- Joins 24 motor coil ends in delta and passes them to three leads.
- Datum: the motor's axis, with the leads leaving outward at 0 degrees, seen from the solder side.
- Coil ends, 0.45 mm thick: twelve at 44.9 mm radius, at 22.5 degrees and every 30; twelve at 46.5 mm, at 7.5 degrees and every 30.
- Phases, with rising angle: the coil ends from 7.5 degrees on go to V, W, V, U, W, U, W, V, U, V, U, W, and the same again; the leads are U, V, W.
- Support: a plastic carrier with 1.5 mm pegs at 49 mm radius, at 45, 150 and 285 degrees.
- A sensor board and its supports fill the space inside 40.5 mm radius, from 241 to 314 degrees. The rotor passes inside 29 mm.
- Keep inside 51 mm radius, where the housing's shoulder begins.
- Leads: 16 AWG, 2.4 mm over the jacket, lying flat on the board. A pull must not reach their joints.
- Current: 13.6 A rms continuous, 38.6 A rms peak. Test: 1,000 V.
- 5,000 a year.

Currents of this size that must cross one another round a ring suit an etched board of heavy copper: FR4, 1.2 mm thick, four layers, with laminate between the phases.

The ring runs from 41 to 48.8 mm radius. That takes in both circles of coil ends and clears the sensor board by 0.5 mm. Each end has a 0.7 mm hole. The carrier's pegs stand just beyond the rim, so they locate the board in three rounded notches; their uneven angles allow one position only.

A tab spanning 30 degrees reaches in to 33 mm and gives the leads a length of board to lie on. Their 1.7 mm holes stand 2.9 mm apart at its inner end. Farther out, two slots of 3 by 1 mm flank the row, so that a lacing can grip the jackets and take the pull.

The part in CadQuery (millimetres):

```python
"""Phase board."""

import math

import cadquery as cq

TEETH = 24
TOOTH_ANGLE = 360 / TEETH
START_AT = 44.9
FINISH_AT = 46.5
WINDING, FIRST_TOOTH = "AabBCcaABbcC" * 2, 1
HOOP_IN = 48.1
HOOP_OUT = 49.9
PEG_HOLE = 1.6
RING_PEG_AT, RING_PEG_ANGLES = (HOOP_IN + HOOP_OUT) / 2, (90, 195, 315)  # uneven, so that the phase board fits one way
RING_IN = 41
RING_OUT = 48.8
RING_T = 1.2
END_HOLE = 0.7
LEAD_ANGLE, TAB_IN, TAB_SPAN = 240, 33, 30
LAND_AT, LAND_PITCH, LAND_HOLE = 35.2, 2.9, 1.7
LEAD_D = 2.4
BOARD_CORNER = 1
LACE_SLOT_W = 1
LACE_SLOT_L = 3
PHASE_LACE_AT = 6.6


def polar(radius, angle):
    return radius * math.cos(math.radians(angle)), radius * math.sin(math.radians(angle))


WIRE_ENDS = [((START_AT, FINISH_AT)[n % 2], (FIRST_TOOTH + n - 0.5) * TOOTH_ANGLE) for n in range(len(WINDING))]


def sector(inner, outer, span, corner, thickness):
    return (
        cq.Workplane("XY")
        .moveTo(*polar(inner, -span / 2))
        .threePointArc((inner, 0), polar(inner, span / 2))
        .lineTo(*polar(outer, span / 2))
        .threePointArc((outer, 0), polar(outer, -span / 2))
        .close()
        .extrude(thickness)
        .edges("|Z")
        .fillet(corner)
    )


def lace_slots(place, count, diameter):
    """The two slots beside a row of leads that runs along +X through the place."""
    x, y = place
    return [(x, y + way * (count * diameter + LACE_SLOT_W) / 2) for way in (-1, 1)]


END_PLACES = [polar(radius, LEAD_ANGLE - angle) for radius, angle in WIRE_ENDS]
LAND_PLACES = [(LAND_AT, k * LAND_PITCH) for k in (-1, 0, 1)]
PHASE_LACE = (LAND_AT + PHASE_LACE_AT, 0)


def ring_blank():
    tab = sector(TAB_IN, RING_OUT - 1, TAB_SPAN, BOARD_CORNER, RING_T)
    return (
        cq.Workplane("XY")
        .circle(RING_OUT)
        .circle(RING_IN)
        .extrude(RING_T)
        .union(tab)
        .edges("|Z")
        .filter(lambda e: abs(math.hypot(e.Center().x, e.Center().y) - RING_IN) < 0.01)
        .fillet(2 * BOARD_CORNER)
        .pushPoints([polar(RING_PEG_AT, LEAD_ANGLE - angle) for angle in RING_PEG_ANGLES])
        .circle(PEG_HOLE / 2)
        .cutBlind(RING_T)
        .pushPoints(lace_slots(PHASE_LACE, len(LAND_PLACES), LEAD_D))
        .slot2D(LACE_SLOT_L, LACE_SLOT_W)
        .cutBlind(RING_T)
    )


board = (
    ring_blank()
    .pushPoints(END_PLACES)
    .circle(END_HOLE / 2)
    .cutBlind(RING_T)
    .pushPoints(LAND_PLACES)
    .circle(LAND_HOLE / 2)
    .cutBlind(RING_T)
)

result = board
```
